- Keeps bolts and other small parts together while cleaner is run over them in a parts washer.
- It stands loose on a flat steel shelf, 468 mm square with 6 mm drain holes, and is lifted out by hand.
- At least three quarters of the shelf must stay free for bigger parts.
- With the lid shut there is 105 mm above the shelf.
- M5 bolts must not fall through when they lie flat, and cleaner must run out freely, also from under it.
- Holds about 2 kg; wet with water-based cleaner and grit.
- 10,000 a year.

Woven wire drains best, but it has dozens of joints. A drawn pan has none, so I press the basket from 0.91 mm DC01 and powder coat it.

It is 220 x 130 mm and 80 mm deep inside. With its rim it covers about 15 % of the shelf, and it fits under the lid. The depth is over three times the 25 mm corner radius, so it takes two draws.

Five slots, 70 x 4 mm, let the cleaner out and keep an M5 shank in. They are cut in the flat floor, clear of the radii.

A flat floor would seal itself against the shelf, so four dimples, 22 mm across and 2.5 mm deep, are drawn as feet. The flat rim reaches 7 mm out all round. It stiffens the edge and gives the fingers something to lift by. Left sharp, its trimmed edge could cut them, so both sides of that edge are rounded by 0.2 mm before the basket is coated.

The model, in CadQuery:

```python
"""Basket, rim up. z = 0 is the underside of its floor; the shelf under its feet is at z = -2.5."""

from math import radians, tan
import cadquery as cq

THIN = 0.91
DRAW_R = 3
EDGE_BREAK = 0.2  # on both sides of the rim's trimmed edge, where fingers lift
BASKET_L, BASKET_W, BASKET_H, BASKET_R, BASKET_FLOOR_R, BASKET_RIM = 220, 130, 80, 25, 8, 7
BASKET_SLOT = (70, 4)
BASKET_SLOTS = (32, 1, 5, 1)
DIMPLE_D, DIMPLE_H, DIMPLE_PITCH = 22, 2.5, (168, 78)


def pan_form(length, width, corner, depth, radius, rim, rim_r, s):
    """What lies under a drawn pan and its flat rim, up to s above the sheet's underside."""
    block = (
        cq.Workplane("XY", origin=(0, 0, -20))
        .rect(length + 2 * rim, width + 2 * rim)
        .extrude(depth + s + 20)
        .edges("|Z")
        .fillet(corner + rim)
    )
    cavity = (
        cq.Workplane("XY", origin=(0, 0, s))
        .rect(length - 2 * s, width - 2 * s)
        .extrude(depth)
        .edges("|Z")
        .fillet(corner - s)
        .faces("<Z")
        .edges()
        .fillet(radius - s)
    )
    mouth = cq.selectors.BoxSelector(
        (-length / 2 - 1, -width / 2 - 1, depth + s - 1),
        (length / 2 + 1, width / 2 + 1, depth + s + 1),
        boundingbox=True,
    )
    return block.cut(cavity).edges(mouth).fillet(rim_r + s)


def basket_form(s):
    form = pan_form(BASKET_L, BASKET_W, BASKET_R, BASKET_H, BASKET_FLOOR_R, BASKET_RIM, 4, s)
    r = DIMPLE_D / 2 - s * tan(radians(15))
    foot = cq.Solid.makeCone(r - DIMPLE_H / tan(radians(30)), r, DIMPLE_H)
    feet = (
        cq.Workplane("XY", origin=(0, 0, s - DIMPLE_H))
        .rarray(*DIMPLE_PITCH, 2, 2)
        .eachpoint(lambda loc: foot.moved(loc), True)
    )
    return (
        form.cut(feet)
        .faces("%CONE")
        .edges(">Z")
        .fillet(DRAW_R + s)
        .faces("%CONE")
        .edges("<Z")
        .fillet(DRAW_R + THIN - s)
    )


slots = cq.Workplane("XY").rarray(*BASKET_SLOTS).slot2D(*BASKET_SLOT, 90).extrude(THIN)
basket = basket_form(THIN).cut(basket_form(0)).cut(slots)
basket = basket.faces(">X").edges("|Y").fillet(EDGE_BREAK)  # follows the tangent edges all round the rim

result = basket
```
